- Holds the thrust bearing of a linear stage's screw, stops the carriage and carries the cover. Sizes in mm: x along the stage, y from centre, z from the underside.
- Bearing 10 x 19 x 7, axis at z 42, x 162.5 to 169.5. An M20 x 1 ring, 3.5 long, clamps it from the idler side, tightened to 6 N m. Beyond it a 12.8 spacer turns, then an 18 mm locknut from x 171.
- Carriage stops at x 163; its end has a 25 mm opening, 8.5 deep, on the axis.
- Base: channel 33 wide, walls 2 thick up to z 43, with slots 7.46 wide from z 38.2, centred at x 166.75. Seat 28 wide at z 11.5, with flanks 2 high; from there the channel's corners slope out to its full width at z 16; M4 screws from below at y ±8, ending at z 19.3.
- Cover: 47.6 inside, roof at z 58.8, barbs catching at z 43.5, ribs beyond y ±22 above z 54.5.
- Thrust 565 N, both ways.
- 1,000 a year.

Bearing and clamp ring need more depth than the space between carriage and locknut allows. The carriage's opening solves that: a boss 23.5 mm across and 4 high holds the ring and enters the opening with 0.75 mm a side.

The plate itself is 7.5 mm thick, 0.04 more than the wall slots, so its two lugs pass thrust both ways without play. They sit close to screw height, and bear on the walls over about 3 mm of height, with 565 / (2 × 2 × 3) = 47 MPa.

Behind the 19.01 mm bearing seat is a 1 mm lip with a 17 mm bore, clear of the turning spacer. It carries the ring's clamp force, about 6 / (0.2 × 0.02) = 1500 N, as well as the thrust. Its shear stress is about (1500 + 565) / (π × 19 × 1) = 35 MPa, a quarter of the alloy's yield in shear.

The foot is 27.92 mm wide, so that it always enters its seat; the plate is centred by gauge before the screws are tightened. The top is a saddle with ears for the barbs and notches for the ribs. It is milled from 6061-T6 flat bar, with seat and foot in one holding.

CAD program (build123d, mm):

```python
"""Bearing plate. Locknut side (the stage's x 170.5) on z = 0, the seat opens upward, toward the carriage; y is the stage's z."""

from build123d import *

AXIS_Z = 42
STROKE, OVERTRAVEL = 100, 1.5  # at each end, between the rated stroke and the stop
TRAVEL = STROKE + 2 * OVERTRAVEL
CARRIAGE_L = 60
EDGE = 0.4  # chamfer on outer edges
LEAD_IN = 0.3  # chamfer on bores and holes
M3, M4 = 3, 4
PITCH = {M3: 0.5, M4: 0.7}
CHANNEL_W = 33
WALL_TOP = 43
SEAT_Z = 11.5  # milled seat of rail and bearing plate
PLATE_SEAT_W = 28
COVER_W = 50
COVER_TOP = 60
COVER_T = 1.2
SADDLE_W, SADDLE_TOP = COVER_W - 2 * COVER_T, COVER_TOP - COVER_T  # the cover sits on idler plate and bearing plate
EAR_Z, EAR_R, NOTCH_Y, NOTCH_Z, INNER_R = WALL_TOP + 0.5, 0.5, 20.5, 53, 1.6
FIXED_D = 19
FIXED_W = 7
FIXED_SEAT_D, ABUTMENT_D, LIP_T = FIXED_D + 0.01, 17, 1  # H7; the lip bears on the outer ring only
SUPPORT_X, SUPPORT_T, SUPPORT_W = TRAVEL + CARRIAGE_L, 7.5, CHANNEL_W - 0.8  # bearing plate
SUPPORT_MIDDLE = SUPPORT_X + SUPPORT_T / 2
BEARING_X = SUPPORT_X + SUPPORT_T - LIP_T - FIXED_W
SUPPORT_FOOT_PLAY = 0.08  # the widest milled foot enters the narrowest seat
SUPPORT_FOOT_W, FLARE_Z, FLARE_R = PLATE_SEAT_W - SUPPORT_FOOT_PLAY, (15, 19), 6.5  # the foot fits its seat, and flares to the tongue
LUG_Y, LUG_Z = 19, 39.5  # two lugs pass the thrust into the walls at the height of the screw
SUPPORT_SCREW_Y = 8
SUPPORT_THREAD = 9.5
RETAINER_D = 20
RETAINER_PITCH = 1
RETAINER_T = 3.5
RETAINER_X, RETAINER_THREAD = BEARING_X - RETAINER_T, RETAINER_T + 1.5 * RETAINER_PITCH
BOSS_D, BOSS_H = 23.5, SUPPORT_X - RETAINER_X
BOSS_TOP = SUPPORT_T + BOSS_H
BOTTOM = (Align.CENTER, Align.CENTER, Align.MIN)


def mirrored(half):
    """A whole outline from the corners (y, z, radius) of its right half."""
    return half + [(-y, z, r) for y, z, r in reversed(half)]


def drill_depth(d, thread):
    """Full-diameter depth of the tap drill under a blind thread."""
    return thread + 2 * PITCH[d]


SUPPORT_SCREWS = [(SUPPORT_MIDDLE, side * SUPPORT_SCREW_Y) for side in (-1, 1)]
EAR = (SADDLE_W / 2, EAR_Z, EAR_R)
NOTCH = [(SADDLE_W / 2, NOTCH_Z, EAR_R), (NOTCH_Y, NOTCH_Z, INNER_R), (NOTCH_Y, SADDLE_TOP, 1)]
LUG = [(SUPPORT_W / 2, LUG_Z, INNER_R), (LUG_Y, LUG_Z, 0.5), (LUG_Y, EAR_Z, INNER_R), EAR]
FOOT = [(SUPPORT_FOOT_W / 2, SEAT_Z, 0.5), (SUPPORT_FOOT_W / 2, FLARE_Z[0], FLARE_R), (SUPPORT_W / 2, FLARE_Z[1], 1)]


def support_outline():
    """The bearing plate: a tongue that stands in the channel, a lug in each wall, and a saddle above."""
    return mirrored([*FOOT, *LUG, *NOTCH])


def profile(outline, plane=Plane.XY):
    """A sketch from corners with their radii."""
    with BuildSketch(plane) as sketch:
        Polygon(*[(u, v) for u, v, _ in outline], align=None)
        for radius in sorted({r for _, _, r in outline if r}):
            corners = [Vector(u, v) for u, v, r in outline if r == radius]
            fillet([v for v in sketch.vertices() if any((Vector(v) - c).length < 1e-6 for c in corners)], radius)
    return sketch.sketch


def hole_form(*steps, lead=LEAD_IN, exit_lead=0):
    """The room of a stepped hole down -Z: (diameter, depth) from the mouth inward, chamfered at its mouths."""
    corners, top = [(0, 0), (steps[0][0] / 2 + lead, 0)], lead
    for d, depth in steps:
        corners += [(d / 2, -top), (d / 2, -depth)]
        top = depth
    if exit_lead:
        corners[-1:] = [(d / 2, exit_lead - top), (d / 2 + exit_lead, -top)]
    return turned(list(dict.fromkeys(corners)) + [(0, -top)])


def tapped_form(d, thread):
    """The room of a blind tapped hole."""
    return hole_form((d, thread), (d - PITCH[d], drill_depth(d, thread)))


def turned(corners):
    """A solid of revolution about Z from corners (radius, z)."""
    with BuildPart() as solid:
        with BuildSketch(Plane.XZ):
            Polygon(*corners, align=None)
        revolve(axis=Axis.Z)
    return solid.part


with BuildPart() as plate:
    extrude(profile(support_outline()), SUPPORT_T, dir=(0, 0, 1))
    chamfer(plate.edges().filter_by(Plane.XY), EDGE)
    with Locations((0, AXIS_Z, SUPPORT_T)):
        Cylinder(BOSS_D / 2, BOSS_H, align=BOTTOM)
    chamfer(plate.edges().group_by(Axis.Z)[-1], LEAD_IN)
    with Locations((0, AXIS_Z, BOSS_TOP)):
        add(hole_form((RETAINER_D, RETAINER_THREAD), (FIXED_SEAT_D, BOSS_TOP - LIP_T), (ABUTMENT_D, BOSS_TOP), exit_lead=LEAD_IN), mode=Mode.SUBTRACT)
    with Locations(*[Location((y, SEAT_Z, SUPPORT_T / 2), (90, 0, 0)) for _, y in SUPPORT_SCREWS]):
        add(tapped_form(M4, SUPPORT_THREAD), mode=Mode.SUBTRACT)

result = plate.part
```
